- Closes the open end of a side rail on the welded skid of a 3.6 t generator set, and ties the rail's flanges to its web there.
- Rail: a C-section in 6 mm steel, 305 mm high. From the back of its web, the top flange reaches 115 mm and ends in a 38 mm lip; the bottom flange reaches 100 mm. The bends are 14 mm outside.
- The rail's underside lies on the floor and a canopy may stand on its top, so nothing may pass either face.
- Canopy load: up to 1 kN on the top flange, 60 mm from the back of the web and 47 mm from the rail's end.
- People walk past these ends.
- Dry indoor plant room.
- Two left-hand and two right-hand ends a set: 1,600 a year.

The open C needs a lid that also holds its flanges square. A flat plate does both, laser cut from S235, welded on and painted with the skid.

It is 6 mm thick, like the rail, so the weld joins equal thicknesses. Strength does not decide this: 1,000 N × 60 mm on a section of 6 × 305² / 6 mm³ gives under 1 MPa.

The plate is 305 mm high, flush with the rail above and below. It is 115 mm wide down to 160 mm above the floor, which covers the lip. From there the free edge slopes in to 100 mm at the bottom, level with the flange. A straight edge would stand 15 mm past the narrower bottom flange, as a corner at ankle height. A slope in to 88 mm would go too far: it would stop 12 mm short of the flange's edge and leave the end of the flange bare, as a square corner at the floor where people walk. The outer top corner is rounded to 12 mm and the two corners at the web to 6 mm. The outer bottom corner is cut square, like the flange behind it: a 6 mm rounding would let the flange's corner stand 2 mm past it. After welding, the sharp edges of both are broken together with a file, before painting.

With no bends or holes, the plate has no hand. Turned over, one shape fits all four ends.

CAD program (FreeCAD, mm):

```python
"""Rail end plate."""

import FreeCAD as App
import Part
from FreeCAD import Vector

RAIL_H = 305
RAIL_TOP = 115
RAIL_SOLE = 100
END_T = 6

# each corner is (y, z, radius); the last is square, to cover the flange's end
outline = [(0, 0, 6), (0, RAIL_H, 6), (-RAIL_TOP, RAIL_H, 12), (-RAIL_TOP, 160, 0), (-RAIL_SOLE, 0, 0)]

points = [Vector(-END_T / 2, y, z) for y, z, r in outline]
plate = Part.Face(Part.makePolygon(points + points[:1])).extrude(Vector(END_T, 0, 0))

for radius in (6, 12):
    corners = [Vector(0, y, z) for y, z, r in outline if r == radius]
    edges = [e for e in plate.Edges if any((e.CenterOfMass - c).Length < 1e-3 for c in corners)]
    plate = plate.makeFillet(radius, edges)

result = plate
Part.show(result)
```
